- Job: lead a slip ring's wires up through a fixed hollow spindle into a body that turns round it without end at up to 5 rpm, and turn the ring's rotor with the body.
- Datum: pan axis, on the top face of the turning bearing cap; x right, y back, z up.
- Spindle (fixed): bore 15, top end at z 15.5; its nut reaches radius 17.3 up to z 14.5, and a cam reaches radius 21 from z 5 to 11.
- Cap: boss of radius 28 up to z 7; two M3 threads at x -36.3, y ±3.8.
- Rotor: 7.8 across, held in a rubber bush whose flange must end at z -36.
- Wires: three bundles with four-way plugs, which pass one by one through a 12 mm way.
- A 6 mm cable sleeve, running fore and aft, is to be tied down at x -33, y -21, about 7 above the cap.
- Load: rotor friction and cable pull only. Dry, inside a sealed body. 50 a year.

The wires must not rub on the standing spindle, so a tube lines it. With 14 outside and 12 inside it passes the plugs and stays 0.5 mm clear of the bore all round. It hangs from a 3 mm arm that crosses 0.5 mm above the spindle's end, slopes down outside the cam and lands on the cap 1.5 mm clear of the boss. The tube's lower end, at z -36, grips the rotor's bush.

Tube, bent arm and tie point in one piece suit sintered PA12: no tool, and an insulator next to the wires. It is printed lying down, so that the tube's length and the arm's bend both lie within the layers. A 6 x 2.5 mm tongue reaches forward for the cable, with 1.5 mm of room underneath for the tie. Both ends of the tube are flared by 0.3 mm a side to spare the insulation.

The part in FreeCAD (millimetres):

```python
"""Lead guide. Stands on the pan cap and turns with it: its tube lines the fixed spindle and drives the slip ring's rotor, its tongue takes the head cable's tie."""

import FreeCAD as App
import Part
from FreeCAD import Vector

CLEAR = {2: 2.4, 3: 3.4, 4: 4.5, 5: 5.5, 6: 6.6}  # clearance holes
PAN_BEARING = (25, 47, 12)
DECK_W = 80
LOWER_BEARING_Z = 36
PAN_CAP_T = 7
GUIDE_TUBE, GUIDE_Z, GUIDE_W, GUIDE_T = (14, 12), (33, 88), 14, 3  # lead guide
GUIDE_KNEE, GUIDE_POST, GUIDE_SCREWS = -19, (-29.5, 78), [(-36.3, s * 3.8) for s in (-1, 1)]
CLAMP_AT, CLAMP_TONGUE = (-33, -21), (6, 2.5, 1.5)  # where the head cable is tied; the tongue's width, thickness and room underneath
WHEEL_L = 14
PAN_WHEEL_Z = LOWER_BEARING_Z + PAN_BEARING[2] + WHEEL_L / 2
UPPER_BEARING_Z = PAN_WHEEL_Z + WHEEL_L / 2


def profile(points, y=0):
    """A face in the XZ plane, or parallel to it at y."""
    corners = [Vector(x, y, z) for x, z in points]
    return Part.Face(Part.makePolygon(corners + corners[:1]))


def sunk(d, bottom, top, mouth):
    """A hole with a 90 degree countersink at both ends."""
    depth = (mouth - d) / 2
    half = profile([(0, bottom), (mouth / 2, bottom), (d / 2, bottom + depth), (d / 2, top - depth), (mouth / 2, top), (0, top)])
    return half.revolve(Vector(0, 0, 0), Vector(0, 0, 1), 360)


CAP_Z = UPPER_BEARING_Z + PAN_CAP_T

(outside, inside), (bottom, top), t = GUIDE_TUBE, [z - CAP_Z for z in GUIDE_Z], GUIDE_T
(post_x, post_z), (tongue_w, tongue_t, under) = GUIDE_POST, CLAMP_TONGUE

width = GUIDE_W - 0.4
arm = profile([(0, top - t), (0, top), (GUIDE_KNEE - 1, top), (post_x - t, post_z - CAP_Z + 1.5), (post_x - t, t), (-DECK_W / 2, t), (-DECK_W / 2, 0), (post_x, 0), (post_x, post_z - CAP_Z), (GUIDE_KNEE, top - t)], -width / 2)
guide = arm.extrude(Vector(0, width, 0))

tube = Part.makeCylinder(outside / 2, top - bottom, Vector(0, 0, bottom))
guide = guide.fuse(tube).removeSplitter()
guide = guide.cut(sunk(inside, bottom, top, inside + 0.6))

tongue_l = 4 - CLAMP_AT[1]
tongue = Part.makeBox(tongue_w, tongue_l, tongue_t, Vector(CLAMP_AT[0] - tongue_w / 2, -tongue_l, under))
guide = guide.fuse(tongue).removeSplitter()

for x, y in GUIDE_SCREWS:
    guide = guide.cut(Part.makeCylinder(CLEAR[3] / 2, t, Vector(x, y, 0)))
    guide = guide.cut(Part.makeCylinder(3.1, t, Vector(x, y, t)))

result = guide.removeSplitter()
Part.show(result)
```
